- Closes the service opening in the back of an exhibit's cabinet. Behind it are mains electrics and compressed air.
- Datum: the middle of the opening, which is 285 wide and 380 high in a flat steel panel.
- Four M4 nuts sit in the panel at ±153.5 across and ±201 up. On each screw a spacer sleeve, 8 diameter and 16 long, stands between panel and door.
- A switch and the panel's edge leave 174 to either side, 240 above and 253 below.
- An M4 press-in earth stud, for a 4 mm hole, must sit on the inside within the opening.
- Only staff with a tool may open it. Indoors, in public view.
- Six a year.

Mains lies behind this cover, so I want earthed metal held by screws, with no latch. Six a year suit laser-cut sheet and a press brake. I take 1.5 mm DC01.

A flat sheet of this size would drum and show a raw edge, so all four sides fold back to make a shallow pan of 335 × 430 mm. It overlaps the opening by 25 mm all round and stays inside the 174 mm at each side. The depth follows from the sleeves: 16 plus the sheet is 17.5 mm, so the folded edges meet the panel just as the screws come tight, and the face isn't pulled in.

The folds stop 4 mm short of each corner. The brake can then close all four sides without a clash, and no corner needs welding. The four 4.5 mm screw holes lie 14 mm in from the edges, clear of the bends. The earth stud's hole is low and to one side, at 100 and 130 mm from the middle.

The model, in CadQuery:

```python
"""Door. A shallow pan, its face on z = 0."""

import cadquery as cq

CLEAR = {2: 2.4, 3: 3.4, 4: 4.5, 5: 5.5, 6: 6.6, 8: 9, 10: 11}
SKIN = 1.5
DOOR_W = 335
DOOR_H = 430
DOOR_DEEP = 17.5
DOOR_CORNER = 4
DOOR_SCREWS = [(y * (DOOR_W / 2 - 14), z * (DOOR_H / 2 - 14)) for y in (-1, 1) for z in (-1, 1)]
DOOR_EARTH = (-100, -130)


def channel(plane, wide, high, thick, r):
    """The section of a U bent from sheet: its floor lies on y = 0."""
    outer = r + thick
    return (
        cq.Workplane(plane)
        .moveTo(-wide / 2, high)
        .vLineTo(outer)
        .tangentArcPoint((outer, -outer))
        .hLineTo(wide / 2 - outer)
        .tangentArcPoint((outer, outer))
        .vLineTo(high)
        .hLine(-thick)
        .vLineTo(outer)
        .tangentArcPoint((-r, -r))
        .hLineTo(-wide / 2 + outer)
        .tangentArcPoint((-r, r))
        .vLineTo(high)
        .close()
    )


p = channel("XZ", DOOR_W, DOOR_DEEP, SKIN, SKIN).extrude(DOOR_H / 2 - DOOR_CORNER, both=True)
p = p.union(channel("YZ", DOOR_H, DOOR_DEEP, SKIN, SKIN).extrude(DOOR_W / 2 - DOOR_CORNER, both=True))

result = (
    p.copyWorkplane(cq.Workplane("XY", origin=(0, 0, SKIN)))
    .pushPoints(DOOR_SCREWS)
    .hole(CLEAR[4], SKIN)
    .pushPoints([DOOR_EARTH])
    .hole(4, SKIN)
)
```
